Front wheel of a small tracked rover: it turns freely and leads an elastomer track round the front. Distances in mm from the track's centre plane, along the axle.

- Steel axle, 3 diameter.
- Inboard, a flat frame plate at 14.5. Outboard, the flat face of a retaining cap, 7.4 in diameter, at 2.95. The wheel must keep its place between them.
- The track's inner face runs at radius 11. The track is 16.5 wide. Two rows of guide lugs, 1.8 high, point inward; they stand from 2.3 to 4.3 each side of the centre plane and must keep the track on.
- Radial load 6 N running, up to 19 N if the track jams in reverse; about 300 rpm, no lubrication, dust and fluff.
- The tool must open in a straight line, without sliding cores.
- 4,000 wheels a year.

A one-piece ABS moulding gives wheel, guide and bearing together, and it can be drawn straight along the axle.

A ridge 2.8 mm wide runs between the two rows of lugs, with 0.9 mm free on each side. It stands at radius 11.1, so it presses 0.1 mm into the taut track. The drum beside it is 2 mm below the track's face, which clears the 1.8 mm lugs.

The hub reaches 14.35 mm inboard and 2.8 mm outboard. That leaves 0.3 mm of end play in all and needs no spacers. The bore is 3.2 mm for 6.5 mm of length, right under the ridge. The running pressure is 6 / (3 × 6.5) = 0.3 MPa. At 300 rpm the bore slides at π × 3 × 300 / 60 = 47 mm/s, so pressure times speed is 0.014 MPa·m/s, low enough to run dry without overheating. ABS is a poor bearing plastic, though, and dust will wear the bore; how long it lasts is still to be tested. Further in the bore widens by 1° a side, so the long core pin pulls out.

The web is 1.6 mm thick, the rim 1.3 mm at the web and 1.1 mm at its edges. Cooling time goes with the square of the thickness, so the web takes (1.6 / 1.1)² = 2.1 times as long as the rim's edges. The ridge cools last: from the rim's inside to its crest the moulding is 3.4 mm thick. That sets the cooling time, and the crest may sink slightly, which the soft track bears. The round faces have at least 1° of draft, except the ridge's crest and the bore's 6.5 mm running length, which are straight.

The model, in build123d:

```python
"""Idler."""

from math import radians, tan
from build123d import *

ROUND_DRAFT = 1
LEAD_IN, BLEND = 0.3, 0.5
END_PLAY = 0.15
TRACK_X = 43.5
RUNNING_BORE = 3.2
SHEET = 3
DECK_HALF = 26  # between the side plates
DRUM_W, RIM_WALL = 12, 1.3
WEB = 1.6
RIDGE_W, RIDGE_H = 2.8, 2
IDLER_R = 11
RIDGE_BITE = 0.1  # the ridges press this far into the taut track
IDLER_HUB_D = 6.8
IDLER_HUB_OUT, IDLER_SEAT_IN = 2.8, 4


def wheel_blank(radius, hub_d, hub_in, hub_out, web_at=0):
    """Hub, web, drum and the ridge that the track lies on."""
    lean = tan(radians(ROUND_DRAFT))
    drum, hub = radius - RIDGE_H, hub_d / 2

    def half(sign, hub_length):
        web = WEB / 2 + sign * web_at
        hub_end, rim_inside = hub - lean * (hub_length - web), drum - RIM_WALL + lean * (DRUM_W / 2 - web)
        outline = [(0, hub_length), (hub_end, hub_length), (hub, web), (drum - RIM_WALL, web), (rim_inside, DRUM_W / 2)]
        outline += [(drum - lean * DRUM_W / 2, DRUM_W / 2), (drum, RIDGE_W / 2), (radius + RIDGE_BITE, RIDGE_W / 2)]
        return [(r, sign * z) for r, z in outline]

    with BuildPart(mode=Mode.PRIVATE) as wheel:
        with BuildSketch(Plane.XZ) as section:
            Polygon(*half(-1, hub_in), *reversed(half(1, hub_out)), align=None)
            inside_corners = section.vertices().filter_by(lambda v: abs(v.Y) < DRUM_W / 2 - BLEND and any(abs(v.X - r) < 0.01 for r in (hub, drum - RIM_WALL, drum)))
            fillet(inside_corners, BLEND)
        revolve(axis=Axis.Z)
    return wheel.part


hub_in = TRACK_X - DECK_HALF - SHEET - END_PLAY
with BuildPart() as idler:
    add(wheel_blank(IDLER_R, IDLER_HUB_D, hub_in, IDLER_HUB_OUT))
    chamfer(idler.edges().filter_by(GeomType.CIRCLE).filter_by(lambda e: e.radius < IDLER_HUB_D / 2 - 0.01), LEAD_IN)
    # The bore runs on the axle under the ridge, and widens along the long hub.
    seat = RUNNING_BORE / 2
    mouth = seat + (hub_in - IDLER_SEAT_IN) * tan(radians(ROUND_DRAFT))
    with BuildSketch(Plane.XZ):
        Polygon((0, -hub_in), (mouth + LEAD_IN, -hub_in), (mouth, LEAD_IN - hub_in), (seat, -IDLER_SEAT_IN), (seat, IDLER_HUB_OUT - LEAD_IN),
                (seat + LEAD_IN, IDLER_HUB_OUT), (0, IDLER_HUB_OUT), align=None)
    revolve(axis=Axis.Z, mode=Mode.SUBTRACT)

result = idler.part
```
